In a hand sprayer a sliding piece must push out 0.94 mL a stroke and also open the bottle's air vent. Distances are from the cylinder's end wall, forward, in mm.

- Cylinder: Ø13, smooth and parallel from 0 to 17.5, with a bevelled mouth at 19.5. It is lubricated with silicone oil.
- Vent port: Ø1.4 in the floor, centred at 10. It must be shut off on both sides at rest and open to the front late in the stroke.
- Drive: a ball Ø3.5 on a lever, centred at 32.5 at rest. It pushes 7.1 and strays 0.25 up and down.
- Return spring: Ø7, 30 free, 1.5 N/mm, seated 2 behind the end wall. It should give about 10 N at rest.
- Pressure: 3 bar in use, 5 bar at most, so up to 91 N on the ball.
- Water-based cleaner, 5 to 40 °C; about 5,300 strokes.
- Bore tolerance: ±0.055 on diameter.
- Yearly need: 5 million.

Sealing on a moulded bore with little drag calls for soft, thin lips, so I choose LDPE, injection moulded along the axis. A one-piece cavity leaves no seam on the lips.

There are two lips, 7.5 mm apart at their edges. At rest they lie either side of the vent port; after about 4.3 mm the front one starts to pass it. Each thins from 0.7 to 0.3 mm and stands 0.09 mm a side over the bore, so it still touches in the largest bore. The rear lip opens toward the pressure, which spreads it. A short land between them guides the piston and lets it rock slightly.

The rear is hollow, 7.4 mm wide, and seats the spring 21 mm ahead of the end wall for 10 N. The piston stops 0.4 mm short of that wall.

A cross-shaped rod avoids a thick section. Its end has a cup for the ball. At 91 N on 9 mm² the cup sees 10 MPa, near yield, so wear must be tested.

The part in FreeCAD (millimetres):

```python
"""Piston. Z runs backward from the mouth of its cup; at rest the cylinder's end wall lies at Z = 31.95."""

from math import cos, radians, sin, tan
import FreeCAD as App
import Part
from FreeCAD import Vector

LAND = 0.6
DRAFT, CORE_DRAFT = 1, 0.6  # of walls and of long cores
PLAY = 0.2
LEAD_IN = 0.3
LIP_T, LIP_EDGE, LIP_LAND, LIP_FLARE = 0.7, 0.3, 0.05, 1  # sealing lips: root, edge, the edge's land, flared length
LIP_CLEAR = 0.08  # between a lip's root and its bore
BARREL_Z = 42.5
PUMP_Z = 25
BORE_R = 6.5
POCKET_R = 3.7
END_X = 2.5
PIVOT_X = -27
FINGER_X, FINGER_R = -3, 1.75  # ball that drives the piston; its arc swings evenly about the bore's axis
SWING = 23
ARM = BARREL_Z - PUMP_Z
STROKE = FINGER_X * (cos(radians(SWING)) - 1) + ARM * sin(radians(SWING))
ROD_L, ROD_W, ROD_T, CROWN_T, CUP_R, CUP_DEPTH = 8.5, 8.6, 2.6, 2.4, 1.8, 1.2
PISTON_R, LIP_SPAN, LIP_L, PISTON_SQUEEZE = 4.7, 7.5, 3, 0.09  # the soft lips are drawn as moulded, so much a side over the bore
PISTON_X = PIVOT_X + FINGER_X + FINGER_R - CUP_DEPTH
PISTON_L = END_X - 2 * PLAY - STROKE - PISTON_X


def taper(length, angle=DRAFT):
    return length * tan(radians(angle))


def lip(bore, squeeze, root, tip):
    """A sealing lip, from the inside of its root round to the outside. Only its flared, thinned edge meets the bore."""
    way, edge, back = (1 if tip > root else -1), bore + squeeze, bore - LIP_CLEAR
    knee = tip - way * LIP_FLARE
    rise = taper(abs(knee - root))
    return [(back - LIP_T, root), (back - LIP_T + rise, knee), (edge - LIP_EDGE, tip), (edge, tip), (edge, tip - way * LIP_LAND),
            (back + rise, knee), (back, root)]


def circles(shape, radius, z):
    return [e for e in shape.Edges if isinstance(e.Curve, Part.Circle)
            and abs(e.Curve.Radius - radius) < 1e-5 and abs(e.Curve.Center.z - z) < 1e-5]


vent, rear = PISTON_L - LIP_SPAN, PISTON_L - LIP_L
mouth_r = POCKET_R + taper(rear - ROD_L, CORE_DRAFT)

# a guide land between two lips: the vent lip flares forward, the pressure lip backward
profile = [
    (0, ROD_L), (PISTON_R, ROD_L), (PISTON_R + taper(vent + LIP_L - ROD_L, CORE_DRAFT), vent + LIP_L),
    *lip(BORE_R, PISTON_SQUEEZE, vent + LIP_L, vent), *lip(BORE_R, PISTON_SQUEEZE, rear, PISTON_L)[::-1],
    (mouth_r, rear), (POCKET_R, ROD_L + CROWN_T), (0, ROD_L + CROWN_T),
]
wire = Part.makePolygon([Vector(x, 0, z) for x, z in profile + profile[:1]])
piston = Part.Face(wire).revolve(Vector(0, 0, 0), Vector(0, 0, 1), 360)
piston = piston.makeFillet(LAND, circles(piston, mouth_r, rear))  # mouth of the pocket
piston = piston.makeFillet(LEAD_IN, circles(piston, POCKET_R, ROD_L + CROWN_T))  # floor of the pocket

# cross-shaped rod
rod = []
for width, thickness in ((ROD_T, ROD_W), (ROD_W, ROD_T)):
    x2, z2 = width / 2, thickness / 2
    x1, z1 = x2 - taper(ROD_L), z2 - taper(ROD_L)
    # a wedge widens along Y, so it is stood up
    wedge = Part.makeWedge(-x1, 0, -z1, -z2, -x2, x1, ROD_L, z1, z2, x2)
    rod.append(wedge.rotated(Vector(0, 0, 0), Vector(1, 0, 0), 90))
piston = piston.multiFuse(rod).removeSplitter()

# cup: the rod pivots on the trigger's ball, which carries its end
piston = piston.cut(Part.makeSphere(CUP_R, Vector(0, 0, CUP_DEPTH - CUP_R)))

result = piston
Part.show(result)
```
